Each raised tray of a delivery robot lies on a folded steel pan that is much narrower than the tray. Two of these parts cross the pan and carry the tray's sides.

Datum: the tray's underside and middle; x across.

- The pan's top is level with the tray's underside and 1.9 mm thick. Its side flanges are 18 mm deep, with slots 3.8 mm wide. Their outer faces lie at x = ±123 at the front place and ±84 at the rear one; one part must fit both.
- The tray's rim is hollow from below, between x = 274 and 282.
- The tray is held by M4 screws at x = ±190, 6.4 mm below the datum.
- Load: 100 N down at x = 267.5, on one side.
- A screwdriver passes 21 mm below the datum.
- Hands touch it; it is wiped wet. 2,400 a year.

A flat bar on edge is far stiffer than the same bar laid flat, and drops into the pan's slots, where it is welded. It is laser-cut from 2.66 mm S355, which leaves room in the 3.8 mm slots, and tapped M4 at ±190 mm.

Depth is limited by the screwdriver, so the rib is 18 mm deep at most, like the flanges. Under the pan its top lies 1.9 mm lower. It rises to the tray only beyond x = 126, outside the wider flange, so one shape fits both places.

The rear place is the hard one: 100 N × 183 mm = 18,300 N mm at the flange. There the rib is 16.1 mm deep, with 114 mm³ once its edges are broken, so the stress is 161 MPa against 355. Further out the moment falls, and the underside tapers up to 6 mm below the tray.

Each end has a lug, 5.5 mm wide and 6 mm high, that stands in the hollow rim and places the tray sideways. Its corners are rounded by 2 mm, and black paint covers the steel. Left square, the long edges of the cut would scratch a hand, so the whole outline is broken by 0.3 mm on both faces before the rib is welded and painted.

CAD program (FreeCAD, mm):

```python
"""Tray rib. Stands on edge across the pan, and is welded in its slots. It is drawn lying flat: y points up from the tray's underside, and z runs through its thickness"""

import FreeCAD as App
import Part
from FreeCAD import Vector

MEDIUM = 1.9
CEMENT = 0.1  # the bond line of a solvent weld
COAT = 0.05  # room for the paint under a tray
SUPPORT_FLANGES = (18, 22, 18, 34)
SUPPORT_SIDE = SUPPORT_FLANGES[0]
RIB_T = 2.66
RIB_ROOT = 126
RIB_END = 281.5
RIB_TIP = 6
RIB_LUG = (5.5, 6)  # their ends stand up into the hollow rim
EDGE_BREAK = 0.3  # chamfer on the cut steel edges that a hand meets
TRAY_BLOCK, TRAY_BLOCK_X = (25, 12.7, 12.7), 190  # four are bonded under each raised tray and screwed to its ribs


def both(points):
    """Each point and its mirror image across the middle."""
    return [(side * x, *rest) for x, *rest in points for side in (1, -1)]


def closed(half):
    """A whole outline from its right half."""
    return half + [(-x, y) for x, y in half[::-1]]


RIB_TAPS = both([(TRAY_BLOCK_X, COAT - CEMENT - TRAY_BLOCK[2] / 2)])

lug = [(RIB_END - RIB_LUG[0], 0), (RIB_END - RIB_LUG[0], RIB_LUG[1]), (RIB_END, RIB_LUG[1]), (RIB_END, -RIB_TIP)]
half = [(RIB_ROOT, -MEDIUM), (RIB_ROOT + MEDIUM, 0), *lug, (RIB_ROOT, -SUPPORT_SIDE)]
plan = [Vector(x, y, -RIB_T / 2) for x, y in closed(half)[::-1]]
rib = Part.Face(Part.makePolygon(plan + plan[:1])).extrude(Vector(0, 0, RIB_T))

corners = [
    e for e in rib.Edges
    if abs(e.CenterOfMass.z) < 1e-6 and (e.CenterOfMass.y > 1 or abs(e.CenterOfMass.x) > RIB_END - 1)
]
rib = rib.makeFillet(2, corners)

rims = [e for e in rib.Edges if abs(abs(e.CenterOfMass.z) - RIB_T / 2) < 1e-6]
rib = rib.makeChamfer(EDGE_BREAK, rims)

for x, y in RIB_TAPS:
    rib = rib.cut(Part.makeCylinder(4 / 2, RIB_T + 2, Vector(x, y, -RIB_T / 2 - 1)))

result = rib
Part.show(result)
```
